An arm cuff hangs on four M4 screws that run from a 3 mm aluminium cradle inside it to an aluminium plate outside. Between the two lies the cuff's plastic shell, 2 mm thick. Plastic creeps, and the screws would then go slack. The shell can have a window of any outline there; fill it so that the joint is metal throughout.

The screws stand at the corners of a rectangle, 16 mm across the arm and 32 mm along it. The shell is flat for 28 mm across the arm, centred on them, and bends away on both sides; along the arm 50 mm are free.

Each screw is tightened to 2.5 kN. In use it sees at most 125 N of shear and 100 N of pull. 1,000 a year, exposed to sweat.

The spacer has to be as thick as the shell, 2 mm, so sheet of that gauge is cut by laser and tumbled, with no machining of its faces. Aluminium matches both neighbours, so the spacer adds no new pair of metals for sweat to attack.

At 26 × 46 mm it stays inside the 28 mm flat and still leaves 2.75 mm of metal beside each hole. The four holes are 4.5 mm, plain clearance for M4, because friction carries the shear: 0.15 × 2.5 kN = 375 N a screw, three times the 125 N.

Each screw presses mainly on the metal close round it. On a ring 9 mm across, as wide as an M4 countersunk head, less the 4.5 mm hole, that is 2.5 kN on 48 mm², or 52 MPa. Aluminium 6061-T6 yields at about 240 MPa, so nothing yields or creeps. Corners have a 3 mm radius, which the shell's window can follow without a sharp notch.

The model, in CadQuery:

```python
"""Cuff spacer."""

import cadquery as cq

CLEAR = {3: 3.4, 4: 4.5, 5: 5.5}  # clearance holes of metric screws
SHELL_T = 2
CUFF_ROWS = (104, 136)
CUFF_SCREW_OFF = 8
CUFF_SPACER = (26, 46)
CUFF_SCREWS, CUFF_SPACER_AT = [(way * CUFF_SCREW_OFF, h) for h in CUFF_ROWS for way in (-1, 1)], sum(CUFF_ROWS) / 2

# it fills a window of the shell, which takes none of the screws' force
spacer = (
    cq.Workplane("XY")
    .rect(*CUFF_SPACER)
    .extrude(SHELL_T)
    .edges("|Z")
    .fillet(3)
    .faces(">Z")
    .workplane(origin=(0, 0, SHELL_T))
    .pushPoints([(s, h - CUFF_SPACER_AT) for s, h in CUFF_SCREWS])
    .hole(CLEAR[4])
)

result = spacer
```
